Where a drone's leg meets the hub, a fitting is needed that joins a leaning tube to a flat floor. Datum: the point where the leg's axis crosses the hub's underside, x outboard, y along the skid.

- The leg is a 20 mm aluminium tube, leaning outward by 20 degrees towards the ground. It ends 10 mm short of the datum along its axis. An M3 cross hole, parallel to y, lies 28 mm from the datum.
- The hub offers M4 threads at x = -30.2, y = ±15 and at x = -6.2, y = ±21. In line with the leg, its flat floor ends at x = 10.5.
- At rest the foot pushes up with 87 N, 172 mm outboard; a hard landing multiplies this several times.
- In one leg of four, a 2.5 mm cable comes up the bore and must leave inboard under the hub.
- The aircraft has four, all from one tool: 4,000 a year.

The foot pushes up far outboard, so the fitting pries: it presses on the outer edge of the hub's floor and the inboard screws pull. The 4 mm flange therefore reaches mostly inboard, to the four screws, and a gusset on that side ties it to the barrel.

PA6-GF30 is moulded with the core drawn along the leg's axis, which leaves 1 degree of draft in the seat. A leg would rock in that. The seat is moulded small, then drilled and reamed to 20.2 mm over 30 mm of depth. The leg stands on the cone that the drill leaves, so its height is fixed without a gauge. A 3.3 mm cross hole, through pads that stiffen the barrel, takes the bolt that keeps the leg in.

Above the seat the bore narrows but stays open. A 2.7 mm groove leads from it inboard under the hub's floor, for the cable. All four have the groove, so one mould is enough.

CAD program (CadQuery, mm):

```python
"""Leg socket, drawn on the leaning leg: z runs up the leg's axis through the datum, and LEVEL_ON_LEG is the hub's underside."""

import math
import cadquery as cq

ARM_Z = 525
DRAFT = 0.6  # gusset, pads and groove
WALL_DRAFT = 1
LEAD_IN = 0.5
CROSS_HOLE = 3.3
M4_CLEAR = 4.5
FLOOR_Z = -38
LEG_D = 20
LEG_LEAN = 20
LEG_PLAY = 0.2  # of drawn tube in seats and collars
SKID_X = 287
CAP_D = 30
LEG_TOP = (ARM_Z + FLOOR_Z - CAP_D / 2) / math.cos(math.radians(LEG_LEAN))
LEG_SHORT = 10
FITTING_D, FITTING_PAD = 25, 13
LEG_SOCKET_L, LEG_SOCKET_BOLT, FLANGE_T = 40, 28, 4
FOOT_SCREWS = [(x, sy * y) for x, y in ((85, 15), (109, 21)) for sy in (1, -1)]  # from the hub's centre and from the leg


def sin(angle):
    return math.sin(math.radians(angle))


def cos(angle):
    return math.cos(math.radians(angle))


def tan(angle):
    return math.tan(math.radians(angle))


def turned(profile):
    """A body of revolution about z from (radius, height) corners."""
    return cq.Workplane("XZ").polyline(profile).close().revolve(360, (0, 0, 0), (0, 1, 0))


def peg(d, start, end, draft=DRAFT):
    """A boss or core pin on z, d across at start, that narrows towards end."""
    return turned([(0, start), (d / 2, start), (d / 2 - abs(end - start) * tan(draft), end), (0, end)])


def lead_in(d, mouth, way, size=LEAD_IN):
    """The chamfer at the mouth of a bore on z, which runs that way; it reaches on into the stock that is left for reaming."""
    return turned([(0, mouth), (d / 2 + size, mouth), (d / 2 - 0.7, mouth + way * (size + 0.7)), (0, mouth + way * (size + 0.7))])


def drawn(plane, corners, depth, draft=DRAFT):
    """A polygon drawn out of its plane with draft."""
    return cq.Workplane(plane).polyline(corners).close().extrude(depth, taper=draft)


def span(u, v):
    """The corners of a rectangle between two values on each axis."""
    (u0, u1), (v0, v1) = sorted(u), sorted(v)
    return [(u0, v0), (u1, v0), (u1, v1), (u0, v1)]


LEG_R = LEG_D / 2
SEAT_D, SEAT_DRILL, SEAT_PASSAGE = LEG_D + LEG_PLAY, LEG_D, 17  # reamed seats of legs and skids
FOOT_X = SKID_X - LEG_TOP * sin(LEG_LEAN)
LEVEL_ON_LEG = cq.Plane(origin=(0, 0, 0), xDir=(cos(LEG_LEAN), 0, -sin(LEG_LEAN)), normal=(sin(LEG_LEAN), 0, cos(LEG_LEAN)))


def space_above(offset):
    """A block that covers everything above a plane parallel to the hub's underside."""
    return cq.Workplane(LEVEL_ON_LEG).workplane(offset=offset).rect(200, 200).extrude(100)


def reamed_seat(mouth, bottom):
    """A leg's seat on z: drilled and reamed; the leg stands on the cone that the drill's point leaves."""
    way, drill = math.copysign(1, bottom - mouth), SEAT_DRILL / 2
    return turned([(0, mouth), (SEAT_D / 2, mouth), (SEAT_D / 2, bottom), (drill, bottom), (0, bottom + way * drill / tan(59))])


FLANGE_PLAN, LEAD_GROOVE = [(14, 8), (2, 27), (-9, 27), (-35, 21)], 2.7


def lead_groove():
    """The cable's way from the leg's bore, under the hub's floor."""
    start = cq.Plane(origin=(0, 0, -LEG_SHORT), xDir=(1, 0, 0), normal=(0, 0, 1))
    corners = span((FLANGE_PLAN[-1][0] - 2, 0), (-LEAD_GROOVE / 2, LEAD_GROOVE / 2))
    return drawn(start, corners, LEG_SOCKET_L, -DRAFT).intersect(space_above(-LEAD_GROOVE))


def leg_socket_moulding():
    above, plan = 15, [*FLANGE_PLAN, *[(x, -y) for x, y in reversed(FLANGE_PLAN)]]
    top = cq.Plane(origin=(0, 0, above), xDir=(1, 0, 0), normal=(0, 0, -1))
    pad = FITTING_PAD + (above + LEG_SOCKET_BOLT) * tan(DRAFT)

    outline = cq.Sketch().polygon([*plan, plan[0]]).vertices().fillet(5).reset()
    flange = (
        cq.Workplane(top)
        .placeSketch(outline)
        .extrude(2 * above, taper=WALL_DRAFT)
        .intersect(space_above(-FLANGE_T))
    )

    web = (
        cq.Workplane("XZ")
        .polyline([(FLANGE_PLAN[-1][0], above), (-LEG_R, 4 - LEG_SOCKET_L), (0, above)])
        .close()
        .extrude(3, both=True)
    )
    gusset = drawn(top, span((FLANGE_PLAN[-1][0] + 2, 0), (-2.2, 2.2)), above + LEG_SOCKET_L).intersect(web)

    return (
        peg(FITTING_D + 1.6, above, -LEG_SOCKET_L, WALL_DRAFT)
        .union(flange)
        .union(gusset)
        .union(drawn(top, span((-4, 4), (-pad, pad)), above + LEG_SOCKET_BOLT + 5))
        .cut(space_above(0))
        .cut(peg(SEAT_DRILL - 0.1, -LEG_SOCKET_L, -LEG_SHORT, WALL_DRAFT))
        .cut(peg(SEAT_PASSAGE + 1, -LEG_SHORT, above, WALL_DRAFT))
        .cut(lead_in(SEAT_D, -LEG_SOCKET_L, 1))
        .cut(lead_groove())
    )


cross_hole = (
    cq.Workplane("XZ", origin=(0, 0, -LEG_SOCKET_BOLT))
    .circle(CROSS_HOLE / 2)
    .extrude((FITTING_D + 4) / 2, both=True)
)
screw_holes = (
    cq.Workplane(LEVEL_ON_LEG)
    .pushPoints([(x - FOOT_X, y) for x, y in FOOT_SCREWS])
    .circle(M4_CLEAR / 2)
    .extrude(-FLANGE_T)
)

result = (
    leg_socket_moulding()
    .cut(reamed_seat(-LEG_SOCKET_L, -LEG_SHORT))
    .cut(cross_hole)
    .cut(screw_holes)
)
```
